We need the upright of a drying rack's folding leg, two per rack and 40,000 a year. Take the pivot axis as datum. The hinge bracket leaves 25.4 mm for the part between its washers, of which 0.4 mm is room for the powder coats on both, and its web is 40 mm above the pivot. Two steel sleeves, 14.06 mm in diameter, are pressed through crosswise: one at the pivot, one 18 mm below for the lock. A stop bar 8 mm wide bears on the inner face, centred 26 mm up. The lower end, 1,183 mm down, slips over a 22 mm square foot spigot, held by M6 screws through the inner face at 13 and 53 mm from that end. A 60 N push at the foot acts 1,237 mm from the pivot. The rack lives outdoors, and a 2.5 mm plug closes the top.

Square tube fills the bracket, gives the stop bar a flat to press on and keeps the foot from turning. The 25 mm size with a 1.2 mm wall leaves a 22.6 mm bore for the spigot. It is S350GD, rolled from galvanised strip, sawn, drilled and powder coated.

The push makes 74 N·m at the hinge, about 94 MPa through the section with the sleeve holes. The lock sleeve loads each wall with 60 × 1,237 / 18 / 2 = 2.06 kN, or 123 MPa on 14 × 1.2 mm. Its holes are reamed to 14 mm, so the sleeves are 0.06 mm tight.

Only 4 mm of wall remains between the two holes. That is the weakest place and must be proved by test.

The top ends 33 mm above the pivot. That covers the stop bar and still swings under the web with its plug. The screw holes are 6.6 mm, in the inner wall only.

The part in CadQuery (millimetres):

```python
"""Post. About its pivot; +x is its inner face."""

import cadquery as cq

TUBE = 25
WALL, CORNER = 1.2, 0.8  # tube wall and inside corner radius
SCREW_HOLE = 6.6  # M6, ISO 273 medium clearance
FOOT_SCREWS = (13, 53)  # from the post's lower end
SLEEVE_HOLE = 14
LOCK_R = 18  # from the pivot down to the lock sleeve
POST_ABOVE = 33
POST_BELOW = 1183


def square_tube(size, wall, length):
    bore = size - 2 * wall
    outside = cq.Workplane("XY").rect(size, size).extrude(length).edges("|Z").fillet(CORNER + wall)
    inside = cq.Workplane("XY").rect(bore, bore).extrude(length).edges("|Z").fillet(CORNER)
    return outside.cut(inside)


sleeve_holes = (
    cq.Workplane("XZ")
    .pushPoints([(0, 0), (0, -LOCK_R)])
    .circle(SLEEVE_HOLE / 2)
    .extrude(TUBE, both=True)
)
foot_holes = (
    cq.Workplane("YZ")
    .pushPoints([(0, z - POST_BELOW) for z in FOOT_SCREWS])
    .circle(SCREW_HOLE / 2)
    .extrude(TUBE)
)

post = (
    square_tube(TUBE, WALL, POST_BELOW + POST_ABOVE)
    .translate((0, 0, -POST_BELOW))
    .cut(sleeve_holes)
    .cut(foot_holes)
)

result = post
```
